Under each corner of an indoor robot hangs a bought swivel castor whose top face is 100 mm above the floor. The steel chassis wing above it, 4 mm thick, has its underside at 130 mm. Design what joins them. The castor's plate is 77 x 67 mm with four M6 holes on 61.5 x 51.5, and the wing has the same pattern straight above. Electrical units stand on the wing; their M4 screws come 1.5 mm through it, 24 mm to each side of the castor's centre along the plate's long side. On that same line, at the rear pair, the wing ends 41 mm from the centre. One castor may carry 400 N, and the joint must not give, because a tall mast stands on it. The floor is mopped wet. Yearly need: 600.

There are 30 mm to fill, rigidly. A bent bracket would flex under the swivelling castor, so I use a solid block, sawn from 6061 flat bar. It needs no coating against mop water.

The block is 80 x 67 x 30 mm. It backs the whole castor plate and ends 1 mm inside the wing's edge. At 400 N the pressure is below 0.1 MPa.

Four holes on 61.5 x 51.5 run right through and are tapped M6 from both faces. One pattern then serves the castor's screws from below and the chassis screws from above, and 30 mm is deep enough that the two sets don't meet.

Two recesses in the top, 6 mm across and 3 mm deep, take the M4 tips. Without them the block would not seat on the wing. The price of a solid block is mass: 0.42 kg each.

The part in build123d (millimetres):

```python
"""Castor pad. Tapped from both faces: for the castor below, and the chassis above. z = 0 is the castor's top face, 100 above the floor."""

from build123d import *

WING_Z = 130
CASTOR_H = 100
CASTOR_HOLES = (61.5, 51.5)
PAD_SIZE, PAD_RELIEF = (80, 67), (6, 3)  # the relief clears the screws of the unit that stands over it
SWITCH_EAR = 24
UP, DOWN = (Align.CENTER, Align.CENTER, Align.MIN), (Align.CENTER, Align.CENTER, Align.MAX)
SIDES = (-1, 1)


def grid(width, length, x=0, y=0):
    return [(x + i * width / 2, y + j * length / 2) for i in SIDES for j in SIDES]


def drill(d, depth, places, seat=Location()):
    """Holes down from the seat's plane."""
    with Locations(seat), Locations(*places):
        Cylinder(d / 2, depth, align=DOWN, mode=Mode.SUBTRACT)


def rod(d, low, high, places=((0, 0),), mode=Mode.ADD):
    with Locations(*[(x, y, low) for x, y in places]):
        Cylinder(d / 2, high - low, align=UP, mode=mode)


CUT = Mode.SUBTRACT

height = WING_Z - CASTOR_H
with BuildPart() as pad:
    Box(*PAD_SIZE, height, align=UP)
    rod(6, 0, height, grid(*CASTOR_HOLES), CUT)
    drill(*PAD_RELIEF, [(s * SWITCH_EAR, 0) for s in SIDES], Pos(0, 0, height))

result = pad.part
```
